The upper slide of a manual wafer stage runs front to back and carries the rotary pedestal. Design its plate, for 150 stages a year. Datum: the slide's centre (x right, y back) and the rails' top face.

- Outer guide rails: 275 mm long, backs at x = ±119.5. M4 threads at x = ±116, eleven at 25 mm pitch. One rail must be pressed inward for preload.
- Inner rails, 101.5 to 109.8 mm out, are equally high and stand still. The lower plate lies 3.5 mm down between them and 8.5 mm down outside.
- Drive bracket: on an edge at x = -127.5, from y = -18 to 46. M4 screws at y = -12 and 40, 4.5 mm up.
- Pedestal: its seat is 9 mm up. M4 screws at x = -107 and 92.5, y = -71 and 133.5; 3 mm pins at (-80, -62) and (70, 100).
- Spare pin holes: four in the top, 3 mm wide and 5 mm deep, at x = 101 and 119, y = ±111. The stage leaves them empty.
- Load: 200 N down, up to 100 mm from (-10, 0). The slide must stay stiff and level.

Stiffness and true rail seats decide this plate. It measures 255 x 277 x 14 mm and keeps 12 mm between the rails. Counted over its full 277 mm length, 200 N in the middle of the 221 mm between rail centrelines bends it by about 0.02 mm.

Each outer rail lies in a channel 5 mm deep, backed by a lip 8 mm wide. The right lip is the fixed shoulder. Five M3 set screws in the left lip press the other rail inward; they are spaced to leave the drive bracket's seat free.

Only the outer rails may touch. The channels are 0.5 mm deeper over the inner rails, and a 2 mm pocket clears the lower plate by 0.5 mm.

The plate is milled from 6061-T6. Removing so much from one side releases stress, so it is roughed and stress-relieved first. The rail seats are finished while it lies free. The top is finished with the plate bolted down by those seats, as it will sit in the stage. It is anodised black.

CAD program (build123d, mm):

```python
"""Top plate. z = 0 is the underside of its lips, 5 mm below the rails' top face."""

from build123d import *

TRAVEL = 203
Y_POSE = -63
MIDDLE_Z = 60
Y_RAIL_Z = 66.5
TOP_Z = 69.5
THETA_PLATE_Z = 83.5
RELIEF = 0.5
DOWEL_D, DOWEL_L, DOWEL_TIGHT = 3, 10, 2.98  # ISO 2338 m6
DOWEL_DEPTH = DOWEL_L / 2 + 0.5
RAIL_H = 8
PAIR_W = 18
RAIL_PITCH = 25
RAIL_HOLE = 3.5
RAIL_HOLES = [RAIL_PITCH * i for i in range(-5, 6)]
Y_SHOULDER = 101.5
MIDDLE_T = 11
TOP_W, TOP_L, TOP_T, TOP_CHAMFER = 255, 277, THETA_PLATE_Z - TOP_Z, 1
TOP_PIN_HOLES = [(x, y) for x in (101, 119) for y in (-111, 111)]
Y_OUTER_SCREWS = [(s * (Y_SHOULDER + PAIR_W - RAIL_HOLE), u) for s in (-1, 1) for u in RAIL_HOLES]
Y_PRELOAD = [(-Y_SHOULDER - PAIR_W, RAIL_HOLES[i], 2.8) for i in (0, 2, 4, 7, 9)]
FIXED_BEARING = (8, 22, 7)  # 708, a preloaded pair back to back
FIXED_SHOULDER_T = 2
FIXED_SEATS = (FIXED_SHOULDER_T, FIXED_SHOULDER_T + FIXED_BEARING[2])
RETAINER_Z = FIXED_SEATS[1] + FIXED_BEARING[2]
NUT_FLANGE_T = 5
STOP_L = 6
BUFFER_T = 3
NUT_START = RETAINER_Z + STOP_L + BUFFER_T + NUT_FLANGE_T
Y_BRACKET_L = 42
Y_NUT_AT = NUT_START + TRAVEL / 2 + Y_POSE
Y_BRACKET_Z = 79
Y_BRACKET_SCREWS = (-5, Y_BRACKET_L + 5)
AXIS_X = -10
THETA_X0, THETA_X1, THETA_Y0, THETA_Y1 = -102, 107.5, -76, TOP_L / 2
THETA_CORNER = 5
THETA_PLATE_SCREWS = [(x, y) for x in (THETA_X0 + THETA_CORNER, THETA_X1 - THETA_CORNER)
                      for y in (THETA_Y0 + THETA_CORNER, THETA_Y1 - THETA_CORNER)]
THETA_PLATE_DOWELS = [(-70, -62), (80, 100)]
PITCH = {2: 0.4, 2.5: 0.45, 3: 0.5, 4: 0.7, 5: 0.8, 6: 1, 8: 1.25}
CLEARANCE = {2: 2.2, 2.5: 2.9, 3: 3.4, 4: 4.5, 5: 5.5}
COUNTERBORE = {3: 6, 4: 8, 5: 9.5}
M4_SINK = 4.2
X, Y, Z = Vector(1, 0, 0), Vector(0, 1, 0), Vector(0, 0, 1)
CUT = Mode.SUBTRACT
TOP = Pos(0, TOP_L / 2 + Y_POSE)


def on(z, places):
    return [(x, y, z) for x, y in places]


def oblong(u0, u1, v0, v1, r=0):
    return [(u0, v0, r), (u1, v0, r), (u1, v1, r), (u0, v1, r)]


def both_sides(half):
    return [*half, *[(-u, *rest) for u, *rest in reversed(half)]]


def outline(corners):
    """A sketch through corners (u, v) or (u, v, radius)."""
    face = Face(Wire.make_polygon([c[:2] for c in corners]))
    for u, v, *r in corners:
        if r and r[0]:
            face = face.fillet_2d(r[0], [min(face.vertices(), key=lambda p: abs(p.X - u) + abs(p.Y - v))])
    return face


def prism(corners, start, end, way=Z, mode=Mode.ADD):
    """Extrudes a sketch of (x, y) along Z, of (x, z) along Y or of (y, z) along X."""
    plane = Plane.XY if way == Z else Plane.XZ if way == Y else Plane.YZ
    extrude(Pos(way * start) * (plane * outline(corners)), end - start, dir=way, mode=mode)


def rods(places, way, d, length, mode=Mode.ADD):
    with Locations(*[Plane(tuple(p), z_dir=way) for p in places]):
        Cylinder(d / 2, length, align=(Align.CENTER, Align.CENTER, Align.MIN), mode=mode)


def drill(places, way, d, depth):
    rods(places, way, d, depth, CUT)


def clear(places, way, size, depth, sink=0):
    """Clearance holes for a screw size, counterbored by sink."""
    drill(places, way, CLEARANCE[size], depth)
    if sink:
        drill(places, way, COUNTERBORE[size], sink)


def tap(places, way, size, depth, through=False):
    """Tapped holes; a blind one is drilled three pitches deeper."""
    drill(places, way, size, depth)
    if not through:
        drill(places, way, size - PITCH[size], depth + 3 * PITCH[size])


def dowel_holes(places, way, d=DOWEL_D):
    """Blind reamed holes; the drill goes deeper than the reamer."""
    drill(places, way, d, DOWEL_DEPTH)
    drill(places, way, DOWEL_D - 0.2, DOWEL_DEPTH + 1)


seat, inner = Y_RAIL_Z + RAIL_H - TOP_Z, Y_SHOULDER - RELIEF
with BuildPart() as plate:
    prism(oblong(-TOP_W / 2, TOP_W / 2, -TOP_L / 2, TOP_L / 2, 1.5), 0, TOP_T)
    chamfer(plate.edges().group_by(Axis.Z)[-1], TOP_CHAMFER)
    prism(both_sides([(Y_SHOULDER + PAIR_W, 0), (Y_SHOULDER + PAIR_W, seat), (Y_SHOULDER + PAIR_W / 2, seat),
                      (Y_SHOULDER + PAIR_W / 2, seat + RELIEF), (inner, seat + RELIEF),
                      (inner, MIDDLE_Z + MIDDLE_T + RELIEF - TOP_Z)]), -TOP_L / 2, TOP_L / 2, Y, CUT)
    clear(on(TOP_T, Y_OUTER_SCREWS), -Z, 4, TOP_T, M4_SINK)
    tap(Y_PRELOAD, -X, 3, TOP_W / 2 - Y_SHOULDER - PAIR_W, through=True)
    tap([(AXIS_X + x, y, TOP_T) for x, y in THETA_PLATE_SCREWS], -Z, 4, TOP_T, through=True)
    tap([(-TOP_W / 2, Y_NUT_AT + u - TOP.position.Y, Y_BRACKET_Z - TOP_Z) for u in Y_BRACKET_SCREWS], X, 4, 10)
    drill(on(TOP_T, TOP_PIN_HOLES), -Z, DOWEL_D, 5)
    dowel_holes([(AXIS_X + x, y, TOP_T) for x, y in THETA_PLATE_DOWELS], -Z, DOWEL_TIGHT)

result = plate.part
```
